A blanket chest's drawer, 560 mm deep, slides on two flat runners, and this part keeps one side of it straight. Measured from the inner face of the chest's end, the drawer's side runs 41 mm away, the runner's top reaches 60 mm inward, and the space from the block beside the drawer front to the chest's back is 568 mm long. If someone pulls one handle with 100 N, 262 mm off centre, with 160 mm of drawer still inside, the side presses outward with about 165 N; the room swings between 30% and 70% humidity, which moves pine 1.1% across its grain, and 120 are needed a year.

The drawer needs a straight, smooth face close to its side, with something solid behind it. A plain pine strip does this, crosscut from planed stock with no further machining.

It is 40 mm wide, so it fills the space from the chest's end to 1 mm from the drawer. The 165 N then passes straight through the strip into the end, and the glue to the runner only keeps it in place. At 568 mm long it guides the drawer over the whole depth.

The grain runs along the strip. Its width changes by 40 x 1.1% = 0.4 mm, less than the 1 mm gap, so it cannot pinch the drawer in a damp summer. The height is 20 mm, which bears on the lower part of the drawer's side.

The model, in CadQuery:

```python
"""Guide. It lies along x; the origin is the middle of its underside, 20 mm from the inner face of the chest's end."""

import cadquery as cq

X_OUT, Y_OUT = 560, 304
WALL = 20
X_IN = X_OUT - WALL
Y_IN = Y_OUT - WALL
STRIP = 20
PILASTER_W = 60
X_FIELD = X_OUT - PILASTER_W
length = 2 * Y_IN
width = X_IN - X_FIELD
height = STRIP

result = cq.Workplane("XY").box(length, width, height, centered=(True, True, False))
```
